The robot's electrics, about 2 kg, ride on a drawer that slides in from behind; this is its bottom. Datum: machine's middle, x right, y back, z 0 on the floor it slides on.

The floor is open inside x ±174 and ahead to y -170. Foot nuts, 15 across, stand at (±170, -195) and (±195, 205). In front, a lip 2.4 above the floor at y -213, rising to 3.4 at y -207, must hold the drawer down. The rear panel's inner face is at y 243.5, with M4 screws at x ±150, z 15.3.

From above, M4: three drivers at x -165, -110, -55, y 35 ±56; filter (140 ±27, -135); terminals (45 ±31, -135). M3 standoffs: board, x -175, -100, -25, y -155 and -65. From below, M4: supply (125 ±25, 50 ±75) and an earth stud (150, 185).

A 60 mm fan behind draws air up through the floor's opening. 300 a year.

A drawer bottom with one upright edge is a laser and brake job. I take steel sheet, 2.28 mm, because it holds press-in nuts and standoffs well, so drivers, filter, terminals and board are fixed from above without loose nuts below.

It is 368 mm wide and rests 10 mm on the floor at either side, clear of the rear foot nuts. In front it narrows to a tongue, 300 mm at the root, which passes between the front nuts and reaches y -212, under the lip. There the gap is still 2.57 mm, enough for the sheet and its coating. At the back a single flange, 22 mm high, takes the rear panel's two screws, so panel and tray come out as one.

Twelve slots, 60 x 4 mm, lie between drivers and supply. Together they open 28 cm², more than the fan's own mouth. The sheet is powder coated, with earth point, nut holes and screw seats masked.

The part in FreeCAD (millimetres):

```python
"""Tray. Here z 0 is the sheet's top face, 2.28 above the floor that it slides on."""

import FreeCAD as App
import Part
from FreeCAD import Vector
import math

UP = Vector(0, 0, 1)
RIGHT = Vector(1, 0, 0)
AFT = Vector(0, 1, 0)
CLEAR = {3: 3.4, 4: 4.5, 5: 5.5, 6: 6.6, 8: 9}
CLINCH_HOLE = {3: 4.2, 4: 5.4}
TRAY_T = 2.28
DECK_REAR = 243.5
TRAY_HALF = 184
TRAY_FRONT = -180
TRAY_TONGUE = (150, -212)
TRAY_FLANGE = 22
TRAY_SCREWS = [(-150, 13), (150, 13)]
SUPPLY_AT, SUPPLY_HOLES = (125, 50), (50, 150)
DRIVERS_X, DRIVER_Y, DRIVER_HOLES = (-165, -110, -55), 35, 112  # DM542 fixing slots
FILTER_AT, FILTER_HOLES = (140, -135), 54
STRIP_AT, STRIP_HOLES = (45, -135), 62
EARTH_AT = (150, 185)
MOTION_AT = (-100, -110)
MOTION_HOLES = [(x, y) for x in (-75, 0, 75) for y in (-45, 45)]


def grid(dx, dy, at=(0, 0)):
    return [(at[0] + i * dx / 2, at[1] + j * dy / 2) for i in ((-1, 1) if dx else (0,)) for j in ((-1, 1) if dy else (0,))]


def drills(points, d):
    """Cylinders through the sheet at points (x, y)."""
    return [Part.makeCylinder(d / 2, TRAY_T, Vector(x, y, -TRAY_T), UP) for x, y in points]


def slot(width, height, x, y):
    """A round-ended slot through the sheet, long along x, centred on (x, y)."""
    r = height / 2
    a = width / 2 - r
    z = -TRAY_T
    p1, p2 = Vector(x - a, y - r, z), Vector(x + a, y - r, z)
    p3, p4 = Vector(x + a, y + r, z), Vector(x - a, y + r, z)
    wire = Part.Wire([
        Part.LineSegment(p1, p2).toShape(),
        Part.Arc(p2, Vector(x + a + r, y, z), p3).toShape(),
        Part.LineSegment(p3, p4).toShape(),
        Part.Arc(p4, Vector(x - a - r, y, z), p1).toShape(),
    ])
    return Part.Face(wire).extrude(UP * TRAY_T)


def bent(t, front, rear, top):
    """The section of a strip bent up at right angles at its rear, inner radius t, outer radius 2 t."""
    x = -TRAY_HALF
    y, z = rear - 2 * t, t  # centre of the bend
    c = math.sqrt(0.5)
    p = [Vector(x, *q) for q in (
        (front, -t), (y, -t), (rear, z), (rear, top),
        (rear - t, top), (rear - t, z), (y, 0), (front, 0))]
    outer_mid = Vector(x, y + 2 * t * c, z - 2 * t * c)
    inner_mid = Vector(x, y + t * c, z - t * c)
    return Part.Face(Part.Wire([
        Part.LineSegment(p[0], p[1]).toShape(),
        Part.Arc(p[1], outer_mid, p[2]).toShape(),
        Part.LineSegment(p[2], p[3]).toShape(),
        Part.LineSegment(p[3], p[4]).toShape(),
        Part.LineSegment(p[4], p[5]).toShape(),
        Part.Arc(p[5], inner_mid, p[6]).toShape(),
        Part.LineSegment(p[6], p[7]).toShape(),
        Part.LineSegment(p[7], p[0]).toShape(),
    ]))


UNIT_SCREWS = [p for x in DRIVERS_X for p in grid(0, DRIVER_HOLES, (x, DRIVER_Y))] + grid(FILTER_HOLES, 0, FILTER_AT) + grid(STRIP_HOLES, 0, STRIP_AT)

half, tip = TRAY_TONGUE
tray = bent(TRAY_T, TRAY_FRONT, DECK_REAR, TRAY_FLANGE - TRAY_T).extrude(RIGHT * (2 * TRAY_HALF))

# goes under the front wall's lip
corners = [(half - 10, tip), (half, TRAY_FRONT), (-half, TRAY_FRONT), (10 - half, tip)]
points = [Vector(x, y, -TRAY_T) for x, y in corners]
tongue = Part.Face(Part.makePolygon(points + points[:1])).extrude(UP * TRAY_T)
tip_edges = [e for e in tongue.Edges if e.Length < 2 * TRAY_T and e.CenterOfMass.y < tip + 1]
tongue = tongue.makeFillet(4, tip_edges)
tray = tray.fuse(tongue).removeSplitter()

holes = drills(grid(*SUPPLY_HOLES, SUPPLY_AT) + [EARTH_AT], CLEAR[4])
holes += drills(UNIT_SCREWS, CLINCH_HOLE[4])
holes += [Part.makeCylinder(CLINCH_HOLE[4] / 2, TRAY_T, Vector(x, DECK_REAR - TRAY_T, z), AFT) for x, z in TRAY_SCREWS]
holes += drills([(MOTION_AT[0] + x, MOTION_AT[1] + y) for x, y in MOTION_HOLES], CLINCH_HOLE[3])
holes += [slot(60, 4, 15, -40 + 12 * k) for k in range(12)]  # air intake

result = tray.cut(holes)
Part.show(result)
```
